- A drone's folding arm is held shut by a lever with two hooks. This part is what they hook behind.
- Datum: the centre of a lug 14 mm wide, with a 6 mm cross bore. The part sits in that bore.
- The hooks lie on both sides of the lug, from 7.2 to 11 mm from its middle. Their slots are 5.3 mm wide. Nothing may stand out beyond 11 mm.
- The arm's weight pulls about 500 N on the two hooks together, with jolts on top.
- Machining errors in the joint add up to ±0.3 mm. They must be taken up here, with a hand tool from the side, until the lever closes with the right force.
- An M3 set screw in the lug presses on the middle of the part and locks it.
- Rain and grit; 400 a year.

Adjustment decides the shape: the pin is an eccentric. Its middle, 5.97 mm across and 14 mm long, turns in the lug. The two 5 mm ends stand 0.4 mm off centre, so turning it shifts the hooks' seat by up to 0.4 mm either way. An end reaches 2.5 + 0.4 = 2.9 mm from the axis, less than the body's radius, so the finished pin slides through the bore in one piece.

The arm's weight puts 250 N on each end, about 2 mm from the body. That bends it with some 43 MPa, which leaves heat-treated 42CrMo4 a wide margin for the clamping force, jolts and wear.

The pin is 22 mm long, flush with the hooks' outer faces. A slot 1 mm wide and deep in one end takes a screwdriver. It is turned from bar; the eccentric ends and the slot are milled, and nickel plating keeps off rust.

The model, in CadQuery:

```python
"""Keeper pin. Its body turns in the lug; the hooks bear on its two ends, which stand off toward +x. A screwdriver sets it by the slot."""

import cadquery as cq

PIN_PLAY = 0.03
LUG_W = 14
KEEPER_D = 5
KEEPER_BODY = 6
KEEPER_THROW = 0.4
KEEPER_SLOT = (1, 1)
LEVER_W = 22

body = cq.Workplane("XY").circle((KEEPER_BODY - PIN_PLAY) / 2).extrude(LUG_W / 2, both=True)
ends = (
    cq.Workplane("XY")
    .center(KEEPER_THROW, 0)
    .circle(KEEPER_D / 2)
    .extrude(LEVER_W / 2, both=True)
)
slot = (
    cq.Workplane("XY")
    .workplane(offset=LEVER_W / 2)
    .box(2 * KEEPER_BODY, KEEPER_SLOT[0], 2 * KEEPER_SLOT[1])
)
pin = body.union(ends).cut(slot)

result = pin
```
